This part closes one end of a drip tray over a paint line. It continues a 2 mm floor, 2,800 mm wide with 55 mm lips. From the middle of the joint with that floor, 60 mm square posts pass through at 755 and 1,160 mm out, both ±1,060 mm across, and at 1,330 mm out, ±490 mm across. A 48 mm pipe passes at 1,230 mm out, −700 mm across. Sloping edge plates stand on the floor up to 1,510 mm out. The posts are welded to rails just below the floor and may be several millimetres off; separate collars seal them later. The yearly need is 24.

The floor must reach past the edge plates at 1,510 mm, so the panel is 1,520 mm long. It is folded from 2 mm stainless 304 to match its neighbour, with 55 mm lips on three sides. The fourth side stays flat for the butt weld. The corners are welded tight after folding.

The panel is lowered over posts that are already welded, so close holes would jam. Each post gets a 76 mm square opening with 6 mm corner radii. That leaves 8 mm all round for the weld at the post's foot and for its scatter. The pipe gets a 56 mm hole, 4 mm clear all round. The collars cover both.

All seven openings are cut by laser in the flat with the outline, which ties their places to the lips. The cut edges are brushed before folding, since the sheet is handled by its rims.

CAD program (CadQuery, mm):

```python
"""Tray end.

x runs outward from the joint, y across, z up from the floor's underside. The origin is the panel's middle, 760 mm out from the joint.
The x places of the posts and the pipe count from the middle of the whole tray, 1,700 mm inside the joint.
"""

import math
import cadquery as cq

SIDES = [cq.Vector(1, 0, 0), cq.Vector(0, 1, 0), cq.Vector(-1, 0, 0), cq.Vector(0, -1, 0)]
CORNER_GAP = 0.2
FRAME_L = 5060
CORNER_W = 150
CORNER_X = (FRAME_L - CORNER_W) / 2
TRAY_L = 6440
TRAY_W = 2800
TRAY_T = 2
LIP = 55
SEAMS = (0, 850, 1700, 1890, 2560)
END_PANEL_L = TRAY_L / 2 - SEAMS[2]
END_PANEL_WALLS = (LIP, LIP, 0, LIP)  # walls: their heights at +x, +y, -x, -y
END_PANEL_R = 4
END_PANEL_X = SEAMS[2] + END_PANEL_L / 2
RAIL_W, RAIL_L, LEG_Y = 60, 6000, 1060
TRESTLE_POST_W, TRESTLE_POST_H = 60, 60
CROSS_X = (CORNER_X, 2860)
BEARER_X = (RAIL_L + RAIL_W) / 2
ARM_Y = 490
STANDPIPE_D = 48
STANDPIPE_AT = (2930, -700)
TRAY_GAP = 8
TRAY_OPENING_R = 6
TRAY_POSTS = [(x, side * LEG_Y) for x in CROSS_X for side in (1, -1)] + [(BEARER_X, side * ARM_Y) for side in (1, -1)]


def fold_floor(l, w, walls, t, r):
    """How far the flat floor of a folded sheet reaches toward +x, +y, -x and -y."""
    return [size / 2 - (t + r if wall else 0) for size, wall in zip((l, w) * 2, walls)]


def folded(l, w, walls, t, r):
    """A sheet on z = 0 with its walls bent up."""
    reach = fold_floor(l, w, walls, t, r)
    part = cq.Workplane("XY", origin=(-reach[2], -reach[3], 0)).box(
        reach[0] + reach[2], reach[1] + reach[3], t, centered=False
    )
    outer = r + t
    mid = math.sqrt(0.5)
    for side, wall in enumerate(walls):
        if wall:
            out, along = SIDES[side], SIDES[(side + 1) % 4]
            origin = out * reach[side] + along * reach[(side + 1) % 4] + cq.Vector(0, 0, outer)
            start = cq.Plane(origin=origin, xDir=out, normal=along * -1)
            length = reach[(side + 1) % 4] + reach[side - 1]
            bend = (
                cq.Workplane(start)
                .moveTo(0, -outer)
                .threePointArc((outer * mid, -outer * mid), (outer, 0))
                .lineTo(r, 0)
                .threePointArc((r * mid, -r * mid), (0, -r))
                .close()
                .extrude(length)
            )
            # A pan's corners and their reliefs are welded tight; the beads are left off
            laps = [r - CORNER_GAP if walls[(side + turn) % 4] else 0 for turn in (1, -1)]
            upright = (
                cq.Workplane(start)
                .workplane(offset=-laps[0])
                .moveTo(r, 0)
                .rect(t, wall - t - r, centered=False)
                .extrude(length + sum(laps))
            )
            part = part.union(bend).union(upright)
    return part


tray = cq.Workplane("XY", origin=(-END_PANEL_X, 0, 0))
post_openings = (
    tray.pushPoints(TRAY_POSTS)
    .rect(TRESTLE_POST_W + 2 * TRAY_GAP, TRESTLE_POST_H + 2 * TRAY_GAP)
    .extrude(TRAY_T)
    .edges("|Z")
    .fillet(TRAY_OPENING_R)
)
pipe_opening = tray.moveTo(*STANDPIPE_AT).circle(STANDPIPE_D / 2 + TRAY_GAP / 2).extrude(TRAY_T)

result = (
    folded(END_PANEL_L, TRAY_W, END_PANEL_WALLS, TRAY_T, END_PANEL_R)
    .cut(post_openings)
    .cut(pipe_opening)
)
```
